This part carries a pusher motor at the back of a foam aircraft.

Datum: the motor's axis, y aft from its mounting face, z up. The motor is 23 mm across; its can spins from y = 3.5 on. It takes M2 screws from the front, in pairs 16 and 12 mm apart on crossed diagonals. Three 1.8 mm leads leave side by side at z = 7.8.

The part stands on a deck at z = 8.9, up to 20 mm each side of centre and forward to y = -34. It rises forward by 0.6 degrees, to z = 9.25 at that end, to match the draft of the part's underside. The deck has screw bosses at (±15.3, -17) for 2.2 mm screws and 1.6 mm pegs at (±13, -11). A foam wall faces aft at y = -6. Ahead of y = -21 a cover limits height to z = 12.5. A speed controller with its heat sink, 13.4 mm wide and 6 mm high, sits on the deck's centre and needs air.

Thrust is 4.5 N forward, torque 0.06 N·m. A blade strike gives 20 N upward at y = 18.5. The motor runs warm. 10,000 a year.

Heat, vibration and the strike call for glass-filled nylon, PA6-GF30. A 2 mm firewall takes the motor. Ahead of it a ring butts on the foam wall, so thrust bypasses the screws. Behind it a 1.4 mm shroud, open at the top, surrounds the can with 0.6 mm to spare.

Two ears stand on the deck, and toes run on to y = -34. The strike pivots there, so each screw sees 20 x 52.5 / 17 / 2 = 31 N. The toes' roots are the weakest section: 42 N x 13.5 mm over about 8 mm³ is 70 MPa, against roughly 100 MPa for moist material. The height limit keeps them from being deeper.

Cheeks 2.2 mm thick stiffen the ears. They stand 14.4 mm apart, which leaves the heat sink open above and in front.

The part is injection moulded along the motor's axis with 0.6 degrees of draft. Only the four holes in the ears need a slide.

The part in CadQuery (millimetres):

```python
"""Motor mount. About the motor's axis y, with the middle of the firewall at y = 0."""

import math
import cadquery as cq

NOTCH = [(18, 252), (29.5, 243.5), (56, 243.2), (77.2, 241.8)]
PEDESTAL_Z = 36.5
PEDESTAL_HALF = 20
MOTOR_Y = 258
MOTOR_Z = 27.6
MOTOR_HOLES = [(r * math.cos(math.radians(a)), r * math.sin(math.radians(a)))
               for r, a in ((8, 45), (6, 135), (8, 225), (6, 315))]  # standard 12 and 16 mm motor pattern, M2
FIREWALL_T, SHROUD_D, SHROUD_WALL, SHROUD_END = 2, 27, 1.4, 267
CHEEK_X, CHEEK_T, CHEEK_TOP, CHEEK_END = 7.2, 2.2, 43.3, 263
EAR_T = 1.8
EAR_FRONT = 237.5
EAR_SCREW = (15.3, 241)
EAR_PEG = (13, 247)
MOUNT_DRAFT, SCREW_HOLE_D, PEG_HOLE_D = 0.6, 2.5, 1.9
TOE_Y, TOE_HALF, TOE_TOP = 224, 13, 39.6  # the mount's toes reach under the canopy and take the prying off its screws
PHASE_WAY = (6, 34.4)
PARTING_Y = MOTOR_Y - FIREWALL_T / 2


def ear_outline():
    toe, front, butt = (y - PARTING_Y for y in (TOE_Y, EAR_FRONT, NOTCH[0][1]))
    return [(0, toe - 1), (TOE_HALF - 2, toe - 1), (TOE_HALF, front), (PEDESTAL_HALF - 1.75, front), (PEDESTAL_HALF - 1, front + 1),
            (PEDESTAL_HALF, butt - 2), (PEDESTAL_HALF - 6, 0.01), (0, 0.01)]


def drafted(points, length):
    return cq.Workplane("XZ").polyline(points).close().extrude(length, taper=MOUNT_DRAFT)


def turned(points):
    return cq.Workplane("XY").polyline(points).close().revolve(360, (0, 0, 0), (0, 1, 0))


floor, top = PEDESTAL_Z - MOTOR_Z, CHEEK_TOP - MOTOR_Z
outer, front = CHEEK_X + CHEEK_T, EAR_FRONT - PARTING_Y
butt = NOTCH[0][1] - PARTING_Y
end = SHROUD_END - PARTING_Y
slope = math.tan(math.radians(MOUNT_DRAFT))

# ear, cheek and the sloping web in the corner between them
ear = [(CHEEK_X, floor), (PEDESTAL_HALF + 1, floor), (PEDESTAL_HALF + 1, floor + EAR_T), (CHEEK_X, floor + EAR_T)]
cheek = [(CHEEK_X, floor), (outer, floor), (outer, top - 0.6), (outer - 0.6, top), (CHEEK_X, top)]
web_leg = CHEEK_T + EAR_T + 1.2
web = [(CHEEK_X, floor), (CHEEK_X + web_leg, floor), (CHEEK_X, floor + web_leg)]
toe_top = TOE_TOP - MOTOR_Z
saddle = (
    drafted(ear, PARTING_Y - TOE_Y)
    .union(drafted(cheek, PARTING_Y - TOE_Y))
    .union(drafted(web, PARTING_Y - TOE_Y))
    .cut(
        cq.Workplane("YZ")
        .polyline([(front, toe_top + 0.2), (front, top), (front - 20, top), (front - 20, toe_top - 0.1)])
        .close()
        .extrude(PEDESTAL_HALF)
    )
    .intersect(cq.Workplane("XY").polyline(ear_outline()).close().extrude(30))
    .union(drafted(cheek, PARTING_Y - CHEEK_END))
)

radius = SHROUD_D / 2
cup = turned(
    [(0, butt), (radius + butt * slope, butt), (radius, 0), (radius - end * slope, end), (0, end)]
).cut(
    cq.Workplane("XY", origin=(0, 0, floor - 0.2)).box(2 * CHEEK_X + 1, 30, 10, centered=(True, True, False))
)

mount = cup.union(saddle).union(saddle.mirror("YZ"))

# bores on both sides of the firewall
for way, length, r in ((-1, -butt, radius - 2.4), (1, end, radius - SHROUD_WALL)):
    near = way * FIREWALL_T / 2
    far = near + way * length
    mount = mount.cut(turned([(0, near), (r, near), (r + length * slope, far), (0, far)]))

# holes through the firewall
firewall = cq.Workplane("XZ", origin=(0, FIREWALL_T, 0))
mount = mount.cut(firewall.circle(3.3).extrude(2 * FIREWALL_T))
mount = mount.cut(firewall.pushPoints([(x, -y) for x, y in MOTOR_HOLES]).circle(1.1).extrude(2 * FIREWALL_T))
mount = mount.cut(
    cq.Workplane("XY")
    .box(PHASE_WAY[0], 2 * FIREWALL_T, 5)
    .edges("|Y")
    .fillet(0.6)
    .translate((0, 0, PHASE_WAY[1] - MOTOR_Z + 2.5))
)

for (x, y), d in ((EAR_SCREW, SCREW_HOLE_D), (EAR_PEG, PEG_HOLE_D)):
    mount = mount.cut(
        cq.Workplane("XY", origin=(0, 0, floor - EAR_T - 0.5))
        .pushPoints([(x, y - PARTING_Y), (-x, y - PARTING_Y)])
        .circle(d / 2)
        .extrude(2 * EAR_T + 1)
    )

result = mount
```
